Keep rain off a drone's flight electronics, to IP43. The datum is the flat top plate below, with x forward.

- Electronics: a deck from x -93 to 133 and y ±118, with units and cable loops up to 80 mm high in the middle.
- Brackets on the plate: upright faces at x -127.5 and 165.5, with M4 threads 19 mm up. They are 43 mm either side of y 0 at the rear, and of y 8 at the front.
- Base seal: 5 mm foam on the plate, to be squeezed to 3.5.
- Roof: two aerial masts at x 0, y ±72, each with a 10 mm threaded stem, a 24 mm flange and a 14 x 2.5 mm O-ring. An aerial with a 6 mm stud and a sealed base stands at x -8, y 120.
- Left wall: a switch with a 6 mm bush.

Sun and heat to 45 °C. 60 a year.

The mast mounts need thick material in an otherwise thin shell. Powder-printed PA12 gives both in one piece, without a mould for 60 a year, and paint protects it from the sun.

The shell is 2.5 mm thick, 298 x 304 mm at its base, and narrows toward a roof 106 mm above its lower edge. A spine 176 x 30 mm and 10 mm thick carries both masts. Round each 10.4 mm hole it has a groove 2 mm deep, which squeezes the O-ring by a fifth. The small aerial has its own 18 mm thick boss. Each corner of the roof has a scoop.

Four screws pass through the end walls into the brackets, so the roof has no screw holes to seal. The front pair stands 8 mm aside, as its bracket does, but that does not let the cover fit only one way round. Turned about and moved 8 mm to the left, the cover meets all four threads again, and its side walls then stand 8 mm off their place on the foam and let rain in. The holes must follow the brackets' threads, so an arrow 20 mm long, sunk 1 mm into the middle of the spine, points forward. It shows the fitter the right way round, but does not block a turned cover; that would take a bracket with its threads at another spacing. The switch has a 6.4 mm hole in the left wall.

The model, in FreeCAD:

```python
"""Cover; z = 0 is its lower edge, 3.5 mm above the plate."""

import math
import FreeCAD as App
import Part
from FreeCAD import Vector

CLEAR = {3: 3.4, 4: 4.5, 5: 5.5, 6: 6.6}  # ISO 273 clearance holes
PLATE_T, GAP, BOTTOM_Z = 3, 48, 470
FLOOR_Z = BOTTOM_Z + PLATE_T
TOP_Z = FLOOR_Z + GAP
ROOF_Z = TOP_Z + PLATE_T
COVER_Z, COVER_WALL, SKIRT = ROOF_Z + 3.5, 2.5, 62
COVER = [(SKIRT, -130, 168, 152), (74, -125, 160, 146), (86, -116, 149, 137), (96, -103, 135, 124), (103, -87, 119, 108),
         (106, -69, 101, 91)]  # height, rear, front, half width
COVER_CHAMFER, COVER_CORNER = (0.11, 0.42), 26  # the chamfer as shares of length and half width
SCOOP_Z, SCOOP_SIDE, SCOOP_RIDGE = 65, 76, (-12, 22)
SPINE, SPINE_Z, PAD_Z = (30, 176), 109, 99
COVER_SCREW_Y, COVER_SCREW_Z = 43, 543
CLEAT_Y = (0, 8)
MAST_Y = 72
RING_GROOVE = (13.6, 20.4, 2)
ARROW = (20, 16, 1)  # length, width, depth; the screws alone would let the cover go on turned about
WHIP_AT, WHIP_Z, WHIP_BOSS = (-8, 120), 102, 18
SWITCH_AT = (5, 32)
UP = Vector(0, 0, 1)


def cover_plan(z, rear, front, half):
    cx, cy = COVER_CHAMFER[0] * (front - rear), COVER_CHAMFER[1] * half
    points = [Vector(x, y, z) for x, y in (
        (rear, cy - half), (rear + cx, -half), (front - cx, -half), (front, cy - half), (front, half - cy), (front - cx, half), (rear + cx, half),
        (rear, half - cy))]
    radius = COVER_CORNER * half / COVER[0][3]
    corners = []  # start, middle and end of each rounding
    for i, p in enumerate(points):
        u = (points[i - 1] - p).normalize()
        v = (points[(i + 1) % len(points)] - p).normalize()
        angle = u.getAngle(v) / 2
        reach = radius / math.tan(angle)
        middle = p + (u + v).normalize() * (radius / math.sin(angle) - radius)
        corners.append((p + u * reach, middle, p + v * reach))
    edges = []
    for i, corner in enumerate(corners):
        edges.append(Part.Arc(*corner).toShape())
        edges.append(Part.LineSegment(corner[2], corners[(i + 1) % len(corners)][0]).toShape())
    return Part.Wire(edges)


def cover_body(wall):
    """The cover's outside, or the room in it."""
    rows = [(z - wall * k / (len(COVER) - 1), rear + wall, front - wall, half - wall) for k, (z, rear, front, half) in enumerate(COVER)]
    _, rear, front, half = COVER[0]
    roof = Part.makeLoft([cover_plan(*row) for row in rows], True, False, False, 8)
    skirt = Part.Face(cover_plan(SKIRT, *rows[0][1:])).extrude(Vector(0, 0, -SKIRT - wall))
    body = roof.fuse(skirt)
    for side in (-1, 1):  # a scoop in each corner of the roof
        for end, ridge in zip((rear, front), SCOOP_RIDGE):
            a, b = Vector(end, side * SCOOP_SIDE, 0), Vector(ridge, side * half, 0)
            out = (b - a).normalize().cross(Vector(0, 0, side * math.copysign(1, end)))
            at = (a + b) * 0.5 - out * wall + Vector(0, 0, SCOOP_Z - wall)
            along = out.cross(UP)
            profile = [at + out * x + UP * z - along * 110 for x, z in ((0, 0), (90, 0), (90, 60), (-14, 60), (0, 0))]
            body = body.cut(Part.Face(Part.makePolygon(profile)).extrude(along * 220))
    return body


masts = [(0, -MAST_Y), (0, MAST_Y)]
cover = cover_body(0).cut(cover_body(COVER_WALL))

# the spine that carries the masts
r = SPINE[0] / 2
y = SPINE[1] / 2 - r
spine = Part.Wire([
    Part.LineSegment(Vector(r, -y, PAD_Z), Vector(r, y, PAD_Z)).toShape(),
    Part.Arc(Vector(r, y, PAD_Z), Vector(0, y + r, PAD_Z), Vector(-r, y, PAD_Z)).toShape(),
    Part.LineSegment(Vector(-r, y, PAD_Z), Vector(-r, -y, PAD_Z)).toShape(),
    Part.Arc(Vector(-r, -y, PAD_Z), Vector(0, -y - r, PAD_Z), Vector(r, -y, PAD_Z)).toShape(),
])
cover = cover.fuse(Part.Face(spine).extrude(Vector(0, 0, SPINE_Z - PAD_Z)))
cover = cover.fuse(Part.makeCylinder(9, WHIP_BOSS, Vector(*WHIP_AT, WHIP_Z - WHIP_BOSS)))

for x, y in masts:
    cover = cover.cut(Part.makeCylinder(10.4 / 2, SPINE_Z, Vector(x, y, 0)))
    base = Vector(x, y, SPINE_Z - RING_GROOVE[2])
    ring = Part.makeCylinder(RING_GROOVE[1] / 2, RING_GROOVE[2], base).cut(
        Part.makeCylinder(RING_GROOVE[0] / 2, RING_GROOVE[2], base))
    cover = cover.cut(ring)

# the arrow points forward
arrow = Part.makePolygon([Vector(x, y, SPINE_Z) for x, y in (
    (-ARROW[0] / 2, -ARROW[1] / 2), (ARROW[0] / 2, 0), (-ARROW[0] / 2, ARROW[1] / 2), (-ARROW[0] / 4, 0),
    (-ARROW[0] / 2, -ARROW[1] / 2))])
cover = cover.cut(Part.Face(arrow).extrude(Vector(0, 0, -ARROW[2])))

cover = cover.cut(Part.makeCylinder(CLEAR[6] / 2, SPINE_Z, Vector(*WHIP_AT, 0)))
for y, way in zip(CLEAT_Y, (-1, 1)):
    for s in (-1, 1):
        at = Vector(0, y + s * COVER_SCREW_Y, COVER_SCREW_Z - COVER_Z)
        cover = cover.cut(Part.makeCylinder(CLEAR[4] / 2, 200, at, Vector(way, 0, 0)))
cover = cover.cut(Part.makeCylinder(6.4 / 2, 200, Vector(SWITCH_AT[0], 0, SWITCH_AT[1]), Vector(0, 1, 0)))

result = cover
Part.show(result)
```
